The control cabinet on top of a bakery machine is closed by two screwed lids of 1.5 mm stainless sheet. They span 1,150 mm between their foam seals, and they drum and sag without support. Design the stiffener that goes under them, two to a lid.

The two rails that carry a lid leave 1,100 mm clear between them, and the stiffener must drop in between without touching either. Cables and devices begin 70 mm below the lid. Nothing may show on top or pierce the sheet, because the cabinet must stay dust-tight.

Someone leaning a hand on the middle presses with 100 N, and the lid should then sag by less than 5 mm. Nobody stands on it. Yearly need: 80.

A folded angle is enough here: one leg lies flat against the lid for welding, and the other hangs down and gives the depth. I use 1.5 mm 304, the same as the lid, so both take the same weld heat. It is laser-cut and folded once.

With legs of 25 mm the angle alone has a second moment of about 4,470 mm⁴. Under 100 N over 1,150 mm it sags 100 × 1,150³ / (48 × 193,000 × 4,470) = 3.7 mm at about 117 MPa. Left free, the angle would also bend sideways and sag 5.7 mm; the weld to the lid prevents that, and the lid's own sheet helps further.

At 1,060 mm long it clears each rail by 20 mm. Close to the ends there is little bending, so the bare sheet can carry it there.

The model, in build123d:

```python
"""Lid rib, drawn upside down: z = 0 lies against the lid, and z points down into the cabinet."""

from build123d import *

ROOF_T = 1.5
LID_RIB = (25, 1060)


def angle(width, depth, t, plane):
    """A sheet folded to an L: its heel is the origin, its legs run along x and y."""
    with BuildSketch(plane) as section:
        with Locations((width, depth)):
            RectangleRounded(2 * width, 2 * depth, 2 * t)
            RectangleRounded(2 * width - 2 * t, 2 * depth - 2 * t, t, mode=Mode.SUBTRACT)
        Rectangle(width, depth, align=(Align.MIN, Align.MIN), mode=Mode.INTERSECT)
    return section.sketch


leg, long = LID_RIB
with BuildPart() as rib:
    extrude(angle(leg, leg, ROOF_T, Plane.XZ), amount=long / 2, both=True)

result = rib.part
```
